The front wheel of a rubber track turns on this fixed stub, which also has to move to tension the track. Datum: the outer face of the beam's web, and the wheel's axis.

The web is 5 mm thick with a slot 16.5 mm high that allows 30 mm of travel. A 5 mm plate with an 18 mm bore slides on its outer face and must stay fixed to your part. An M16 nut on a 3 mm washer locks up from inside, where the battery starts 73 mm from the datum. The beam's flange is 19 mm above the axis.

Outboard, two 6202 bearings (15 mm bore) and their spacer fill 41 to 83 mm, held by an M8 screw and washer. An M10 adjusting screw lies fore and aft, 17 mm out, at axis height.

Loads at 62 mm out: 1,062 N rearward in reverse, plus 600 N up with 300 N sideways at the tread, 108 mm below. Mud and rain; 800 a year.

I turn it from 30 mm hexagon bar in C45. The hexagon stays as a collar from 5 to 35 mm. Its flats give the M10 adjusting thread a square face to enter, and its corners pass under the flange.

Behind the collar an 18.04 mm seat presses into the sliding plate, which spreads the load along the slot. Then comes the M16 tail, 68 mm long. It is long enough to need a centre in its end for turning.

The bearing journal is 14.99 mm and stops at 82.5 mm, so the end washer clamps the inner rings and not the shaft. Its worst bending is at its root: 600 x 21 + 300 x 108 = 45 N m upright and 1,062 x 21 = 22 N m fore and aft. Together that is 50 N m, or 152 MPa. A 20 mm shoulder stops the inner bearing.

The part in build123d (millimetres):

```python
"""Idler axle."""

from math import radians, tan
from build123d import *

ON_BASE = (Align.CENTER, Align.CENTER, Align.MIN)
HANGING = (Align.CENTER, Align.CENTER, Align.MAX)
PLATE = 5
TRACK_X = 230
BEARING_BORE = 15
BEARING_WIDTH = 11
SEAT_PLAY = 0.01
SPACER_LENGTH = 20
SPACER_D = 20
COLLAR_AF = 30
COLLAR_LENGTH = 35
AXLE_THREAD = 16
COLLAR_FACE = COLLAR_AF - 1
IDLER_TAIL = 68
END_THREAD, END_THREAD_DEPTH, END_DRILL, END_DRILL_DEPTH = 8, 19, 6.8, 25
SLIDER_BORE = 18
SLIDER_PRESS = 0.04
LEAD_IN = 0.5
BEAM_X = 163
BEAM_WALL = 5
COLLAR_X = BEAM_X + BEAM_WALL
TENSION_X = 185
TENSION_THREAD = 10
SEAT_FROM = TRACK_X - SPACER_LENGTH / 2 - BEARING_WIDTH - COLLAR_X
SEAT_TO = SEAT_FROM + SPACER_LENGTH + 2 * BEARING_WIDTH - 0.5
THREAD_CHAMFER, CENTRE_DEPTH = 1.5, 3  # the idler axle's long tail is turned against a centre


def tapped_hole(thread, depth, drill, drill_depth):
    """Cuts a blind tapped hole down from the current locations, drill point included."""
    point = drill / 2 / tan(radians(59))
    with BuildPart(mode=Mode.PRIVATE) as hole:
        with BuildSketch(Plane.XZ):
            Polygon((0, 0), (0, -drill_depth - point), (drill / 2, -drill_depth), (drill / 2, -depth), (thread / 2, -depth), (thread / 2, 0), align=None)
        revolve(axis=Axis.Z)
    add(hole.part, mode=Mode.SUBTRACT)


tail = IDLER_TAIL
tensioned = True

face = PLATE if tensioned else 0  # the idler's collar stands on its slider
with BuildPart() as part:
    with BuildSketch(Plane.XY.offset(face)):
        RegularPolygon(COLLAR_AF / 2, 6, major_radius=False)
    extrude(amount=COLLAR_LENGTH - face)
    with Locations((0, 0, face)):
        Cone(COLLAR_FACE / 2, COLLAR_FACE / 2 + COLLAR_LENGTH, COLLAR_LENGTH, align=ON_BASE, mode=Mode.INTERSECT)
        Cylinder(SPACER_D / 2, SEAT_FROM - face, align=ON_BASE)
        Cylinder(AXLE_THREAD / 2, tail + face, align=HANGING)
    Cylinder((BEARING_BORE - SEAT_PLAY) / 2, SEAT_TO, align=ON_BASE)
    chamfer(part.edges().sort_by(Axis.Z)[0], THREAD_CHAMFER)
    chamfer(part.edges().sort_by(Axis.Z)[-1], LEAD_IN)
    with Locations((0, 0, SEAT_TO)):
        tapped_hole(END_THREAD, END_THREAD_DEPTH, END_DRILL, END_DRILL_DEPTH)
    if tensioned:
        with Locations((0, 0, 2 * LEAD_IN)):
            Cylinder((SLIDER_BORE + SLIDER_PRESS) / 2, PLATE, align=ON_BASE)
            Cone((SLIDER_BORE + SLIDER_PRESS) / 2 - LEAD_IN, (SLIDER_BORE + SLIDER_PRESS) / 2, LEAD_IN, align=HANGING)
        with Locations(Location((0, 0, TENSION_X - COLLAR_X), (90, 0, 0))):
            Cylinder(TENSION_THREAD / 2, COLLAR_AF, mode=Mode.SUBTRACT)
        with Locations((0, 0, -tail)):
            Cone(CENTRE_DEPTH * tan(radians(30)), 0, CENTRE_DEPTH, align=ON_BASE, mode=Mode.SUBTRACT)

result = part.part
```
